Where a 6 mm lift rod enters the hollow aluminium stem of a wafer platen from below, this part joins the rod's bellows to the stem, vacuum-tight and removable. The stem's end face is 52 mm across, with an 8 mm bore, an O-ring of 21 mm mean diameter let into it, and solid metal outside the ring that may be tapped 12 mm deep; the bellows begins 8 mm below that face, measures 20 mm outside and 9 mm inside, and has 316L diaphragms only 0.08 mm thick. The rod moves 30 mm and must not rub, there is vacuum inside the bellows and air outside, which pushes the joint shut with 35 N at most, neighbouring tubes leave a 58 mm circle free, and 40 pieces are needed a year.

One side of this disc is a weld and the other a seal face. The weld decides the material: 316L, like the bellows.

Diaphragms of 0.08 mm can't be welded to a thick disc, which would carry the heat away. So the underside has a lip 20 mm outside, 0.5 mm thick and 2 mm high, to which the end diaphragm is welded. With the 6 mm disc this makes up the 8 mm to the stem.

The upper face is plain, as the O-ring's groove is in the stem. Four M4 screws stand on a 40 mm circle, outside the ring, so their holes stay in air. Their heads keep 6.5 mm away from the bellows.

The bore of 7 mm leaves the rod 0.5 mm all round. The outside is 52 mm, flush with the stem and 3 mm clear of the tubes. The four screw holes are drilled; all the rest is turned from bar, the side with the thin lip last.

The part in build123d (millimetres):

```python
"""Pin flange; its upper face, which lies on the stem's end face, is at z = 40, and the lip points down."""

from math import cos, radians, sin
from typing import NamedTuple
from build123d import *

CUT = Mode.SUBTRACT
HERE = (Location(),)
WAY = {"+x": (1, 0, 0), "-x": (-1, 0, 0), "+y": (0, 1, 0), "-y": (0, -1, 0), "+z": (0, 0, 1), "-z": (0, 0, -1)}
ACROSS = {"+x": "+y", "-x": "-y", "+y": "-x", "-y": "+x", "+z": "+x", "-z": "+x"}


def point(along, spot, level):
    u, v = spot
    return {"x": (level, u, v), "y": (u, level, v), "z": (u, v, level)}[along[-1]]


def facing(at, way, turn=0):
    """A frame whose z looks along way; its y is up where way is level."""
    return Location(Plane(at, WAY[ACROSS[way]], WAY[way])) * Rot(0, 0, turn)


def polar(r, angle):
    return r * cos(radians(angle)), r * sin(radians(angle))


def circle(r, n, start=0):
    return [polar(r, start + 360 * k / n) for k in range(n)]


def middle(pair):
    return (pair[0] + pair[1]) / 2


def extent(pair):
    return pair[1] - pair[0]


class Screws(NamedTuple):
    """Like screws that go in along way; their heads bear at level, and they pass grip before the thread takes them."""

    kind: str
    d: float
    length: float
    grip: float
    way: str
    level: float
    spots: list
    sink: float = 0
    frames: tuple = HERE
    stuff: str = "Stainless"

    @property
    def name(self):
        return f"{self.stuff} {HEADS[self.kind]} screw M{self.d}x{self.length}"

    def seats(self, frames=None):
        back = {"+": "-", "-": "+"}[self.way[0]] + self.way[1]
        return [frame * facing(point(self.way, spot, self.level), back) for frame in frames or self.frames for spot in self.spots]


CAP, BUTTON, HEX = "ISO4762", "ISO7380", "ISO4017"
HEADS = {CAP: "cap", BUTTON: "button", HEX: "hexagon"}
CLEARANCE = {3: 3.4, 4: 4.5, 5: 5.5, 6: 6.6, 8: 9, 10: 11, 12: 13.5}
CAP_HEAD = {3: (5.5, 2.5), 4: (7, 3), 5: (8.5, 4), 6: (10, 5), 8: (13, 6), 10: (16, 8), 12: (18, 10)}  # across, key
WELD_LIP_T, WELD_LIP_H = 0.5, 2
STEM_D = 52
STEM_END = 40
PIN_FLANGE_HOLE, PIN_FLANGE_Z = 7, (34, STEM_END)
PIN_BELLOWS_D = (9, 20)
PIN_BELLOWS_Z = (-26, PIN_FLANGE_Z[0] - WELD_LIP_H)
PIN_FLANGE_SCREW = Screws(CAP, 4, 16, extent(PIN_FLANGE_Z), "+z", PIN_FLANGE_Z[0], circle(20, 4, 45))


def span(size):
    return sorted(size) if isinstance(size, (tuple, list)) else (-size, size)


def ring(inside, outside, z, mode=Mode.ADD):
    low, high = span(z)
    turned([(inside / 2, low), (outside / 2, low), (outside / 2, high), (inside / 2, high)], mode=mode)


def turned(profile, frame=Location(), mode=Mode.ADD):
    """A profile of (radius, z), revolved about the frame's z."""
    with BuildSketch(Plane(frame * Plane.XZ.location)) as outline:
        Polygon(*profile, align=None)
    revolve(outline.sketch.faces(), frame.z_axis, mode=mode)


def drilled(frames, d, z):
    with Locations(*[frame * Pos(0, 0, middle(z)) for frame in frames]):
        Cylinder(d / 2, extent(z), mode=CUT)


def clear(screws, frames=None):
    """Clearance holes, and counterbores where the heads are sunk."""
    drilled(screws.seats(frames), CLEARANCE[screws.d], (-screws.grip - 0.1, 0.1))
    if screws.sink:
        drilled(screws.seats(frames), CAP_HEAD[screws.d][0] + 1, (0, screws.sink))


def weld_lip(d, z):
    ring(d - 2 * WELD_LIP_T, d, z)


with BuildPart() as flange:
    ring(PIN_FLANGE_HOLE, STEM_D, PIN_FLANGE_Z)
    weld_lip(PIN_BELLOWS_D[1], (PIN_BELLOWS_Z[1], PIN_FLANGE_Z[0]))
    clear(PIN_FLANGE_SCREW)

result = flange.part
```
